On the top plate of a small quadcopter, screw heads 5.5 mm wide and 3 mm high stand where the battery should lie, so this part gives the 520 g pack a level seat above them for an adhesive fastening tape of about 75 mm square. Measured from the seat's centre, with the nose toward -y, the plate offers M3 holes at (±30, -26) and (±30, 0) mm; heads that must stay within reach of a hex key stand at (±23.7, 26.5), and others at (±43.5, 6.7) bound it at the sides. It sees up to 3 g, or 15 N, in dry air, and we build 40 a year.

The seat must be higher than 3 mm and narrower than the 81.5 mm between the outer heads. I make it a flat plate, 78 x 76 mm and 4 mm thick.

Four M3 screws hold it, countersunk so that nothing stands up under the tape. Two round 8 mm openings go right through over the rear heads, so those frame screws can be turned with the tray in place. Two windows of 18 x 44 mm take out about 6 cm³ of plastic and still leave a broad border and a middle bar for the tape.

It is PA12, printed lying flat. At 15 N spread over the whole seat, strength decides nothing, and the height over the screw heads sets the thickness.

The part in CadQuery (millimetres):

```python
"""Battery tray. Lifts the battery over the heads of the frame screws."""

import math

import cadquery as cq

HOLE = {2: 2.4, 2.5: 2.9, 3: 3.4, 4: 4.5}  # clearance holes by thread
CORNERS = (45, 135, 225, 315)  # degrees from +x: the two rear corners, then the two front ones
POST_Y = 14
CLAMP_RS = (47.5, 83.5)
TRAY_W, TRAY_L, TRAY_T, TRAY_Y = 78, 76, 4, 17
TRAY_BOLTS = [(x, y) for x in (-30, 30) for y in (-9, 17)]
TRAY_WINDOW, TRAY_WINDOW_X = (18, 44), 12
DRIVER_WAY_D = 8  # through tray and tape to each screw


def turned(point, angle):
    """A point turned about the z axis."""
    x, y = point
    c, s = math.cos(math.radians(angle)), math.sin(math.radians(angle))
    return x * c - y * s, x * s + y * c


POSTS = [(corner, r, side * POST_Y) for corner in CORNERS for r in CLAMP_RS for side in (-1, 1)]
POST_PLACES = [turned((r, y), corner) for corner, r, y in POSTS]
TRAY_POSTS = [(x, y - TRAY_Y) for x, y in POST_PLACES if abs(x) < TRAY_W / 2 and y > 0]

windows = (
    cq.Workplane("XY")
    .pushPoints([(TRAY_WINDOW_X, -6), (-TRAY_WINDOW_X, -6)])
    .rect(*TRAY_WINDOW)
    .extrude(TRAY_T)
    .edges("|Z")
    .fillet(4)
)

tray = (
    cq.Workplane("XY")
    .rect(TRAY_W, TRAY_L)
    .extrude(TRAY_T)
    .edges("|Z")
    .fillet(1.5)
    .cut(windows)
    .faces(">Z")
    .workplane(origin=(0, 0, TRAY_T))
    .pushPoints(TRAY_POSTS)
    .hole(DRIVER_WAY_D)
    .faces(">Z")
    .workplane(origin=(0, 0, TRAY_T))
    .pushPoints([(x, y - TRAY_Y) for x, y in TRAY_BOLTS])
    .cskHole(HOLE[3], 2 * 1.12 * 3, 90)
)

result = tray
```
